Background: the operating console of an automatic stacker sits on top of the cabinet and is screwed down from below, one support at each side.

Requirements, with x rearward from the mast's front and y from the truck's middle:
- The support is welded to the inner face of a side wall, y = 332, which runs from x = 100 to 215. The mast post's rear face is at x = 100.
- The console's rim lies on it and reaches inward to y = 286.
- Two M6 x 16 screws pass up through it into threaded inserts 8 deep, at (122, 308) and (245, 300).
- Behind x = 220 the cabinet's cover curves inward, with an inside radius of 123 about (220, 217). The support must not touch it.
- It carries half of a 4 kg console, and hands pressing the stop buttons.
- 2,000 a year.

One screw lies behind the end of the wall, so the support has to reach past it. A flat shelf does that: 162 long, 47 wide, laser-cut from 8 mm S235 and welded along the wall, with its last 47 mm free.

With 8 mm of plate, a 16 mm screw enters the insert by 8, its full depth, and does not stand out above. The screws pass through 6.6 holes, which leave some play for setting the console.

The inner edge at y = 285 lies 1 beyond the rim's own, so the rim does not overhang inward. At the rear the cover curves in: a square corner at (262, 332) would come within 1 mm of it. A radius of 25 there opens the gap to about 6. The inner rear corner has a radius of 5.

The shape is flat with plain through holes, so turned over it serves the other side.

The model, in CadQuery:

```python
"""Console rail."""

import cadquery as cq

POST_D = 100
COVER_Y = 342
COVER_T = 2
WALL_T = 8
PARTITION_X = 262
BAY_OUT = COVER_Y - COVER_T - WALL_T
CONSOLE_SCREWS = [(122, 308), (245, 300)]
CLEAR = {3: 3.4, 4: 4.5, 5: 5.5, 6: 6.6, 8: 9, 10: 11, 12: 13.5}  # ISO 273


rail = (
    cq.Workplane("XY", origin=(POST_D, 285, 0))
    .box(PARTITION_X - POST_D, BAY_OUT - 285, WALL_T, centered=False)
    .edges("|Z and >X and <Y")
    .fillet(5)
    .edges("|Z and >X and >Y")
    .fillet(25)
    .faces(">Z")
    .workplane(origin=(0, 0, 0))
    .pushPoints(CONSOLE_SCREWS)
    .hole(CLEAR[6])
)

result = rail
```
